Two 708 angular bearings, back to back, take the thrust of a lift screw, up to 930 N, and their 22 mm outer rings must be clamped so firmly that this thrust never loosens them. The pair stands up to 1.5 mm proud of a flat face on its housing, as its width varies from 13.5 to 14 mm between pairs; this face is the floor of a pocket 0.5 mm deep and 29.6 mm square with 8.3 mm corners. The housing offers four 2.9 mm through holes on a 20 mm square about the screw's axis, with M2.5 screw heads on the far side. The part enters from the side into a trough 40 mm wide, whose floor is 15 mm below the axis; a coupling starts 9.5 mm from the flat face, and a locknut 15 mm over its corners turns inside the part. Clean air, 60 a year.

The pair's width varies far more than a clamp can allow, so the cap is fitted to each pair. Its 1.5 mm recess is left deep, and the joint face is ground until the recess is 0.01 to 0.02 mm shallower than the rings stand proud. The screws then pull the cap hard onto the housing, and the nip stays set.

Four M2.5 screws at 0.6 Nm pull with about 4 x 0.6/(0.2 x 0.0025) = 4.8 kN. Closing the last 0.01 to 0.02 mm takes some 3 to 4 kN of this, which is what nips the rings and is well over 930 N; the rest holds the cap on the housing. The screws thread into the cap itself, so no head stands towards the coupling. Stainless 303 suits these small threads, which run through the full 5.5 mm.

The 29 mm square has 8 mm corners, which leave about 1.8 mm of metal on both sides of each thread. The 18 mm bore clears the locknut, and the 22.1 mm recess centres the cap on the rings. It is milled, with recess, bore and threads cut from one side.

The part in build123d (millimetres):

```python
"""Bearing cap. Its recess centres on the thrust pair, and clamps the outer rings against the housing's lip."""

from build123d import *

THRUST_BEARING = (8, 22, 7)
LEAD_IN = 0.3
HOUSING_BLOCK = 16
THRUST_X = 3
THRUST_LIP_D = 18
THRUST_END = THRUST_X + 2 * THRUST_BEARING[2]
CAP_SIDE = 29
CAP_CORNER = 8
CAP_T = 5.5
CAP_SEAT_DEPTH = 0.5
CAP_X = HOUSING_BLOCK - CAP_SEAT_DEPTH
CAP_RECESS_D, CAP_RECESS = THRUST_BEARING[1] + 0.1, THRUST_END - CAP_X
CAP_THREAD = 2.5
CAP_SCREWS = [(y, z) for y in (-10, 10) for z in (-10, 10)]
DOWN = (Align.CENTER, Align.CENTER, Align.MAX)
CUT = Mode.SUBTRACT
CENTRE = [(0, 0)]


def on_z(z, spots=CENTRE, way=1):
    return [Location(Plane((x, y, z), x_dir=(1, 0, 0), z_dir=(0, 0, way))) for x, y in spots]


def holes(places, d, depth):
    with Locations(*places):
        Cylinder(d / 2, depth, align=DOWN, mode=CUT)


def lead_ins(places, d):
    with Locations(*places):
        Cone(d / 2, d / 2 + LEAD_IN, LEAD_IN, align=DOWN, mode=CUT)


def seats(places, d, depth):
    """Bores with a lead-in: here the recess, 0.1 wider than the rings."""
    holes(places, d, depth)
    lead_ins(places, d)


with BuildPart() as part:
    with BuildSketch():
        RectangleRounded(CAP_SIDE, CAP_SIDE, CAP_CORNER)
    extrude(amount=CAP_T)
    seats(on_z(0, way=-1), CAP_RECESS_D, CAP_RECESS)
    holes(on_z(CAP_T), THRUST_LIP_D, CAP_T)
    holes(on_z(CAP_T, CAP_SCREWS), CAP_THREAD, CAP_T)

result = part.part
```
